- Level bar between two landing legs of a spraying drone; the same bar serves at the sides and at the nose.
- Ends butt against flat faces 236 mm apart, each 14 mm wide. An M5 screw enters each end on the axis and reaches 11 mm in.
- At the sides: the tank's shoulder rests along the bar, 164 N in a hard landing.
- At the nose: two 20 mm webbing straps loop round it, 68 mm either side of the middle, and must not chafe.
- Wet with fertiliser, washed daily.
- Three per drone, 1,200 a year.

A round bar suits both jobs: the tank has no edge to wear on and the strap loops have none to chafe. I saw it from 14 mm 6061-T6, the full width of the end faces, to 236 mm.

Spread along the bar, 164 N gives 164 x 236 / 8 = 4.8 N·m, or 18 MPa in a 14 mm section. A tube would carry that too, but it would need a threaded plug fixed in each end. Solid bar takes the thread directly, weighs about 100 g and needs nothing but a saw, a drill and a tap.

The M5 threads are 14 mm deep, so the screw's 11 mm never reaches the end of the thread and the bar is drawn up tight against its seats. It is anodised against the fertiliser.

The model, in CadQuery:

```python
"""Rail."""

import math
import cadquery as cq

TAP_DRILL = {3: 2.5, 4: 3.3, 5: 4.2}
PITCH = {3: 0.5, 4: 0.7, 5: 0.8}
LEG_XY = 130
BLOCK_W = 24
RAIL_D = 14
RAIL_THREAD = 14
RAIL_L = 2 * LEG_XY - BLOCK_W


def tan(a):
    return math.tan(math.radians(a))


def tapped(size, at, way, depth):
    """A blind thread, drilled three pitches deeper and ending in the drill's point."""
    core, full = TAP_DRILL[size] / 2, depth + 3 * PITCH[size]
    return (
        cq.Workplane(cq.Plane(origin=at, xDir=way, normal=(0, 0, 1)))
        .polyline([(0, 0), (0, size / 2), (depth, size / 2), (depth, core), (full, core), (full + core / tan(70), 0)])
        .close()
        .revolve(360, (0, 0, 0), (1, 0, 0))
    )


part = cq.Workplane("YZ", origin=(-RAIL_L / 2, 0, 0)).circle(RAIL_D / 2).extrude(RAIL_L)
for end in (-1, 1):
    part = part.cut(tapped(5, (end * RAIL_L / 2, 0, 0), (-end, 0, 0), RAIL_THREAD))

result = part
```
